The front of a welding cart carries a robot arm above an open equipment bay. One member must stop that bay racking fore and aft.

- Upper end: welded to the vertical rear face of a steel bar 28 mm high.
- Lower end: welded to the flat top of a tube 40 mm wide. This top lies 482 mm below the bar's mid-height and runs rearward for 718 mm from the plane of the bar's face.
- It runs in a 75 mm aisle between two equipment cases, which it shares with cables.
- Load: 1 kN horizontally at the upper end, in either direction.
- 200 a year.

A flat slope carries a horizontal load best. At 35° the brace lands 688 mm back, and its 35 mm footprint still ends 12 mm before the lower tube does. The axial force is 1000/cos 35° = 1.2 kN.

I take 20 x 20 x 2 square tube in S235. Over 840 mm it buckles at about 21 kN, so strength is ample. The upper weld limits the size: cut on the slant, a 20 mm tube covers 24.4 mm of the 28 mm bar, while a 25 mm tube would cover 30.5 mm and overhang it. In the aisle it leaves about 27 mm on each side for cables.

The tube is sawn with a bevel at each end, one to lie on the upright face and one on the level top. It needs no brackets or holes.

The part in build123d (millimetres):

```python
"""Brace. Runs from the bar's rear face down to the top of the lower tube, so that the open bay can't rack.
It is drawn level along x. The origin is the middle of the upper cut, at the bar's mid-height; in the cart x slopes 35 degrees down to the rear"""

from math import cos, radians, sin, tan
from build123d import *

UNDERSIDE = 160
FRONT_DECK = 712
FLOOR_T = 4
FLOOR_TOP = UNDERSIDE + FLOOR_T
PLATE_T = 12
FRAME_TOP = FRONT_DECK - PLATE_T
TUBE = 40
TUBE_WALL = 3
TOP_BAR = 28
RIVET_NUT_D, RIVET_NUT_HEAD = 9, 0.5
POST_FOOT = FLOOR_TOP + TUBE
BRACE = 20
BRACE_WALL = 2
BRACE_SLOPE = 35
BRACE_L = (FRAME_TOP - TOP_BAR / 2 - POST_FOOT) / sin(radians(BRACE_SLOPE))


def edges_through(corners, closed=True):
    """Lines through (x, y) corners. A third number rounds that corner, or chamfers it if negative."""
    points, turns = [Vector(c[0], c[1]) for c in corners], []
    for k, (p, corner) in enumerate(zip(points, corners)):
        if len(corner) == 2:
            turns.append((p, None, p))
            continue
        back, on, size = (points[k - 1] - p).normalized(), (points[(k + 1) % len(points)] - p).normalized(), corner[2]
        half = radians(back.get_angle(on)) / 2
        run = size / tan(half) if size > 0 else -size
        turns.append((p + back * run, p + (back + on).normalized() * size * (1 / sin(half) - 1) if size > 0 else None, p + on * run))
    edges = []
    for (a, middle, b), after in zip(turns, [*turns[1:], turns[0] if closed else None]):
        if a != b:
            edges.append(Edge.make_line(a, b) if middle is None else Edge.make_three_point_arc(a, middle, b))
        if after and (after[0] - b).length > 1e-4:
            edges.append(Edge.make_line(b, after[0]))
    return edges


def outline(corners, plane=Plane.XY):
    """A sketch through corners, facing the way of its plane."""
    face = Face(Wire(edges_through(corners)))
    return plane * (face if face.normal_at().Z > 0 else -face)


def half_section(*corners):
    """The sketch of a turned piece, through (diameter, z) corners."""
    return outline([(d / 2, *rest) for d, *rest in corners], Plane.XZ)


class Bore(BasePartObject):
    """A hole down from each place, through (diameter, depth) corners."""

    def __init__(self, *corners, above=0):
        rim = [(0, above), (corners[0][0], above), *((d, -depth) for d, depth in corners if depth > -above)]
        rim += [(0, rim[-1][1])] if rim[-1][0] else []
        super().__init__(Solid.revolve(half_section(*rim), 360, Axis.Z), mode=Mode.SUBTRACT)


def make_square_tube(length, side=TUBE, wall=TUBE_WALL, holes=(), d=RIVET_NUT_D, sunk=RIVET_NUT_HEAD):
    """A length along x, with holes through its upper wall"""
    with BuildPart() as tube:
        with BuildSketch(Plane.YZ):
            RectangleRounded(side, side, 1.5 * wall)
            RectangleRounded(side - 2 * wall, side - 2 * wall, 0.5 * wall, mode=Mode.SUBTRACT)
        extrude(amount=length / 2, both=True)
        for x in holes:
            with Locations((x, 0, side / 2)):
                Bore((d + 2 * sunk, 0), (d, sunk), (d, wall + 0.1))
    return tube.part


c, s = cos(radians(BRACE_SLOPE)), sin(radians(BRACE_SLOPE))
with BuildPart() as brace:
    with Locations((BRACE_L / 2, 0, 0)):
        add(make_square_tube(BRACE_L + 3 * BRACE, BRACE, BRACE_WALL))
    split(bisect_by=Plane((0, 0, 0), z_dir=(c, 0, s)))
    split(bisect_by=Plane((BRACE_L, 0, 0), z_dir=(-s, 0, c)))

result = brace.part
```
